Design the lower rear wall of a welded machine base, 150 a year. Measured from the middle of its bottom edge, it closes a steel box body 1,800 mm wide from the deck at height 0 to the edge of a folded 6 mm shell at height 370, flush with that shell outside, and fitters must reach cables through it at two places, each needing at least 450 x 220 mm. Two removable covers of 576 x 316 mm, centred 480 mm left and right at height 210, each take six M6 screws from behind, at -275, 0 and +275 mm across and 145 mm above and below the cover's centre; the wall shares a sideways shaking force of 1.5 kN with the front wall.

This is a flat plate with two windows, so I laser-cut it from 6 mm mild steel and weld it in. The thickness matches the shell that it meets flush, and it gives the M6 cover screws six turns of thread without nuts.

Each window is 520 x 260 mm. That is more than the fitter needs and still leaves the screws 15 mm from its edge. The corners have a 30 mm radius, so no sharp corner starts a crack under the shaking.

Between and beside the windows 760 mm of plate remain. Half of 1.5 kN over 760 x 6 mm is under 0.2 N/mm² in shear, so the windows cost no strength that matters. The screw holes are tapped before painting and masked. The covers reach up to height 368, only 2 mm under the seam with the shell, and a bead about 8 mm wide would hold them off the wall. So I have the weld ground flush outside before painting, over a length of 600 mm behind each cover. This takes off only the bead's crown, which so small a load doesn't need. The model shows the bare plate, without the weld.

CAD program (OpenSCAD, mm):

```openscad
// Body back. The origin lies at the deck's height, 480 in front of the wall's outer face; HATCH_Z and PLINTH_TOP count from the floor.

$fn = 96;

LENGTH = 1800;
WALL = 6;
PLINTH_TOP = 135;
BODY_DEPTH = 480;
BACK_HIGH = 370;  // up to the seam of rear wall and shell; its weld is ground flush outside, over 600 behind each cover
HATCH_X = 480;
HATCH_Z = 345;
HATCH = [520, 260];
HATCH_R = 30;
HATCH_SCREWS = [for (x = [-275, 0, 275], z = [-145, 145]) [x, z]];
SCREW_D = 6;

module rounded_rectangle(size, r) {
    offset(r = r)
        square([size[0] - 2 * r, size[1] - 2 * r], center = true);
}

// The opening and the screw holes around it
module hatch() {
    rounded_rectangle(HATCH, HATCH_R);
    for (p = HATCH_SCREWS)
        translate(p)
            circle(d = SCREW_D);
}

translate([0, BODY_DEPTH, 0])
    rotate([90, 0, 0])
        linear_extrude(height = WALL)
            difference() {
                translate([-LENGTH / 2, 0])
                    square([LENGTH, BACK_HIGH]);
                for (x = [-HATCH_X, HATCH_X])
                    translate([x, HATCH_Z - PLINTH_TOP])
                        hatch();
            }
```
